The right thigh joins hip and knee of a small walking robot and holds the knee's servo. Datum: the hip's pitch axis, on the leg's centre plane.

The hip block is 15.5 mm high with 3.2 mm corners, and reaches 11.5 mm ahead of the axis and 21.5 behind. Its servo's tab plane is 9 mm outward. The servo's horn, with an arm 14.6 mm long, ends 15.2 mm beyond that plane. The block ends 11.5 mm inward, where a 3 mm pin sticks out 2.4 mm. The thigh swings 90° forward and 30° back. The front arm of the hip fork, which carries the block, reaches 18 mm ahead of the axis and down to 6 mm above it, with edges rounded by 1.5 mm.

The knee axis is parallel, 29 mm lower. Its servo (case 22.8 × 12.2, 15.9 deep, shaft 6.1 from the short end) has the same tab plane. The shin's fork spans it, with faces 22 mm outward and 12 mm inward, and a 3.2 mm pivot hole in the inner one. Its upper end is rounded 7.5 mm about the knee axis, and the shin bends 110° back.

The knee's lead and two from the ankle pass up to the hip, with plugs of 2.44 × 7.62 mm. Load: 4.9 N, and 0.107 N m sideways. 300 a year.

A fork above and a servo sleeve below make one ABS print. It is built up from back to front, so the layers run round the U whose arms spring open over the hip.

The arms are 5 mm thick and 34 mm apart. Horn and pin slide up ramps and drop 0.8 mm behind square catches in blind seats. No screw is needed, and both outer faces stay smooth. A thrust ring on the inner arm leaves 0.2 mm of end play.

The bridge starts 18 mm below the hip axis. The hip block's short end sweeps 12.7 mm, so 5.3 mm is left there for the leads. At 30° back, under the block's long end, it is still 4 mm. The bridge can move neither up nor down: at 90° forward its rounded edge passes the hip fork's by 0.25 mm, and its underside clears the shin's fork by 0.2 mm.

The ankle's leads pass under the knee servo and through a slot of 8.4 × 5.4 mm in the bridge. The knee's own lead has a well of 3.8 × 8.4 mm behind its servo. A steel pin glued opposite the knee's shaft is the shin's second pivot.

The model, in build123d:

```python
"""Right thigh."""

import functools
import math
from build123d import *

CASE_L, CASE_W, CASE_UP, CASE_DOWN, CASE_END = 22.8, 12.2, 6.5, 15.9, 6.1
TAB_PITCH = 27.8
COLLAR_H = 4
SPLINE_H = 3
CASE_MID = CASE_END - CASE_L / 2
TAB_X = (CASE_MID + TAB_PITCH / 2, CASE_MID - TAB_PITCH / 2)
COLLAR_TOP = CASE_UP + COLLAR_H
HORN_HUB = 7
HORN_ROOT = 5.4
HORN_TIP = 3.6
HORN_REACH = 14.6
HORN_HOLES = 5
HORN_HOLE_PITCH = 2
HORN_TOP = COLLAR_TOP + SPLINE_H + 1.7
HORN_HOLE_X = [HORN_REACH - HORN_TIP / 2 - k * HORN_HOLE_PITCH for k in range(HORN_HOLES)]
PILOT = 1.6
PILOT_DEPTH = 6.8
PLAY, LEAD_IN, LEAD_TAPER, EDGE = 0.2, 0.4, -35, 1.5
END_PLAY = 0.6  # at each end of a pocket, under the tabs: together they pass the lead, folded against the case
HUB_PLAY, GLUE_GAP = 0.1, 0.1  # a side, but across a glued pin; a horn's arm has none, and wedges in its seat
SLEEVE_W, SLEEVE_D, SLEEVE_NEAR, SLEEVE_FAR, SLEEVE_R, SLEEVE_EDGE, SLEEVE_RIM = 15.5, 20.5, 11.5, 21.5, 3.2, 2, 0.6  # near and far: the two ends, from the axis
CHASE_T, CHASE_W, NOOK, NOOK_TOP = 2.7, 9, 9.4, 9  # ways for the leads and their plugs
CHASE_NEAR = CASE_DOWN + PLAY
CHASE_FAR = CHASE_NEAR + CHASE_T
PIVOT_BAR = 5.6  # crosses a pocket's floor and takes the pivot
DOWEL_D, DOWEL_L, DOWEL_OUT, DOWEL_END = 3, 6, 2.4, 0.4  # idle pivot of every fork: an ISO 2338 pin, and the room at its end
THRUST_D = 8.5  # ring round a leg's pitch pivot
PITCH_CATCH = (0.8, 0.8)
RAMP_L, RAMP_LEAD = 7.5, 0.8  # where the ramps of horn and pin begin, from the axis, and how much deeper than horn and pin end
FORK_GAP, HORN_FACE = 0.5, 13  # a fork's inner faces: off the sleeve's bottom, and over the tabs
IDLE_FACE = SLEEVE_D + FORK_GAP
FORK_W = 16
FORK_R = 3
THIGH = 29
PITCH_Y = 9
WELL_X, WELL_Y = (6.3, 10.1), (-7.4, 1)  # way of the knee's lead, behind its servo
SLOT_X, SLOT_Y = (-4, 4.4), -4.4  # way of the ankle's leads, from the floor of the knee's pocket to this y
LEG_T, THIGH_BRIDGE = 5, 18
SHIN_BLEND = 3
LOW, HIGH = (Align.CENTER, Align.CENTER, Align.MIN), (Align.CENTER, Align.CENTER, Align.MAX)


def seat(origin, along, output):
    """A place: z is output, and x is along."""
    return Location(Plane(origin=origin, x_dir=along, z_dir=output))


def block(x, y, z, mode=Mode.ADD):
    """A box between two values on each axis."""
    with Locations((sum(x) / 2, sum(y) / 2, sum(z) / 2)):
        Box(abs(x[1] - x[0]), abs(y[1] - y[0]), abs(z[1] - z[0]), mode=mode)


def across(width):
    return -width / 2, width / 2


def creases(part, flat=0.7):
    """The edges at which two faces meet at an angle."""
    normals = {}
    for face in part.faces():
        for edge in face.edges():
            normals.setdefault(edge, []).append(face.normal_at(edge @ 0.5))
    return [edge for edge, both in normals.items() if len(both) == 2 and both[0].dot(both[1]) < flat]


def knee_seat(s):
    return seat((0, s * PITCH_Y, -THIGH), (1, 0, 0), (0, s, 0))


def hip_horn(s):
    return seat((0, s * PITCH_Y, 0), (0, 0, -1), (0, s, 0))


def horn_outline():
    with BuildSketch() as outline:
        tip = HORN_HOLE_X[0]
        Circle(HORN_HUB / 2)
        Polygon((0, -HORN_ROOT / 2), (tip, -HORN_TIP / 2), (tip, HORN_TIP / 2), (0, HORN_ROOT / 2), align=None)
        with Locations((tip, 0)):
            Circle(HORN_TIP / 2)
    return outline.sketch


@functools.cache
def sleeve():
    with BuildPart() as body:
        block((-SLEEVE_FAR, SLEEVE_NEAR), across(SLEEVE_W), (-SLEEVE_D, 0))
        fillet(body.edges().filter_by(Axis.Z), SLEEVE_R)
        fillet(body.edges().group_by(Axis.Z)[0], SLEEVE_EDGE)
        fillet(body.edges().group_by(Axis.Z)[-1], SLEEVE_RIM)
    return body.part


@functools.cache
def servo_pocket(depth=CHASE_FAR):
    """The room of a servo, with a lead-in, pilots for its tab screws and a nook for its lead."""
    with BuildPart() as pocket:
        with BuildSketch(Plane.XY.offset(-LEAD_IN), mode=Mode.PRIVATE) as mouth:
            with Locations((CASE_MID, 0)):
                Rectangle(CASE_L + 2 * END_PLAY, CASE_W + 2 * PLAY)
        extrude(mouth.sketch, amount=LEAD_IN - depth)
        extrude(mouth.sketch, amount=LEAD_IN, taper=LEAD_TAPER)
        with Locations(*[(x, 0, -PILOT_DEPTH) for x in TAB_X]):
            Cylinder(PILOT / 2, PILOT_DEPTH, align=LOW)
        block((CASE_END, NOOK), across(CHASE_W), (-depth, -NOOK_TOP))
        block(across(PIVOT_BAR), across(SLEEVE_W), (-SLEEVE_D, -CHASE_NEAR), Mode.SUBTRACT)
    return pocket.part


@functools.cache
def pivot_pocket():
    """A servo's room, and the blind hole in which its pivot pin is glued."""
    with BuildPart() as pocket:
        add(servo_pocket())
        with Locations((0, 0, -SLEEVE_D)):
            Cylinder((DOWEL_D + GLUE_GAP) / 2, DOWEL_L - DOWEL_OUT + GLUE_GAP, align=LOW)
            Cone(DOWEL_D / 2 + PLAY, DOWEL_D / 2 - PLAY, LEAD_IN, align=LOW)
    return pocket.part


def ramp(width, face, end, catch):
    """The way of a horn or pin from an arm's tip. It begins deeper than the seat and rises to a catch, behind which the arm springs back"""
    crest, mouth = end - math.copysign(catch, end), end + math.copysign(RAMP_LEAD, end)
    with BuildPart() as way:
        with BuildSketch(Plane.XZ):
            Polygon((0, face), (0, crest), (-width / 2, crest), (-RAMP_L, mouth), (-FORK_W, mouth), (-FORK_W, face), align=None)
        extrude(amount=width / 2, both=True)
    return way.part


def horn_seat(catch):
    with BuildPart() as cut:
        face = HORN_FACE - SHIN_BLEND
        extrude(Pos(0, 0, face) * horn_outline(), amount=HORN_TOP - face)
        with Locations((0, 0, face)):
            Cylinder(HORN_HUB / 2 + HUB_PLAY, HORN_TOP - face, align=LOW)
        add(ramp(HORN_HUB + 2 * PLAY, HORN_FACE - LEAD_IN, HORN_TOP, catch))
    return cut.part


def snap_seats(horn_catch, pin_catch):
    """Blind seats in the two arms of a fork, into which horn and pin snap behind square catches."""
    with BuildPart() as seats:
        add(horn_seat(horn_catch))
        with Locations((0, 0, -SLEEVE_D)):
            Cylinder((DOWEL_D + PLAY) / 2, DOWEL_OUT + DOWEL_END, align=HIGH)
        add(ramp(DOWEL_D + 2 * PLAY, -SLEEVE_D, -SLEEVE_D - DOWEL_OUT, pin_catch))
    return seats.part


@functools.cache
def pitch_seats():
    """A fork that is smooth on both sides: the horn has a full catch, and the fork keeps it on its spline."""
    return snap_seats(*PITCH_CATCH)


@functools.cache
def thrust_ring():
    """On a pitch fork's inner arm, where the sleeve bears."""
    with BuildPart() as ring:
        with Locations((0, 0, -IDLE_FACE)):
            Cone(THRUST_D / 2 + FORK_GAP, THRUST_D / 2, FORK_GAP - PLAY, align=LOW)
    return ring.part


def u_section(tabs, thick, back, web, reach):
    """A fork seen along its width: arms on both sides of a servo whose tabs lie at tabs, and a web from back to back + web."""
    with BuildSketch() as u:
        way = math.copysign(1, web)
        middle, span = tabs + (HORN_FACE - IDLE_FACE) / 2, HORN_FACE + IDLE_FACE
        with Locations((middle, back + way * reach / 2)):
            Rectangle(span + 2 * thick, reach)
        fillet(u.vertices().sort_by_distance((middle, back))[:2], FORK_R + min(thick, abs(web)) - 1)
        with Locations((middle, back + web + way * reach)):
            RectangleRounded(span, 2 * reach, FORK_R, mode=Mode.SUBTRACT)
    return u.sketch


@functools.cache
def make_right_thigh():
    with BuildPart() as thigh:
        bridge = THIGH - SLEEVE_W / 2 + 0.05
        extrude(Plane.YZ * u_section(PITCH_Y, LEG_T, -bridge, bridge - THIGH_BRIDGE, THIGH + 2), amount=SLEEVE_W / 2, both=True)
        with BuildSketch(Plane.XZ):
            with Locations((0, -THIGH / 2)):
                SlotCenterToCenter(THIGH, SLEEVE_W, rotation=90)
        extrude(amount=THIGH, both=True, mode=Mode.INTERSECT)
        fillet(creases(thigh.part), EDGE)
        add(knee_seat(1) * sleeve())
        block(across(SLEEVE_W - LEAD_IN), (PITCH_Y - SLEEVE_D + SLEEVE_EDGE, PITCH_Y - 1), (-bridge - 1, EDGE - bridge))  # the bridge runs into the sleeve
        add(knee_seat(1) * pivot_pocket(), mode=Mode.SUBTRACT)
        block(WELL_X, WELL_Y, (-THIGH - SLEEVE_W, 0), Mode.SUBTRACT)
        with BuildPart(mode=Mode.SUBTRACT):  # the ankle's leads rise under the knee's servo, round the boss of its pivot, and through the bridge
            block(SLOT_X, (PITCH_Y - CHASE_FAR, SLOT_Y), (-THIGH - SLEEVE_W, -THIGH_BRIDGE / 2))
            with Locations(knee_seat(1) * Pos(0, 0, -CHASE_NEAR)):
                Cylinder(PIVOT_BAR / 2 + PLAY, CHASE_T, align=HIGH, mode=Mode.SUBTRACT)
        add(hip_horn(1) * thrust_ring())
        add(hip_horn(1) * pitch_seats(), mode=Mode.SUBTRACT)
    return thigh.part


result = make_right_thigh()
```
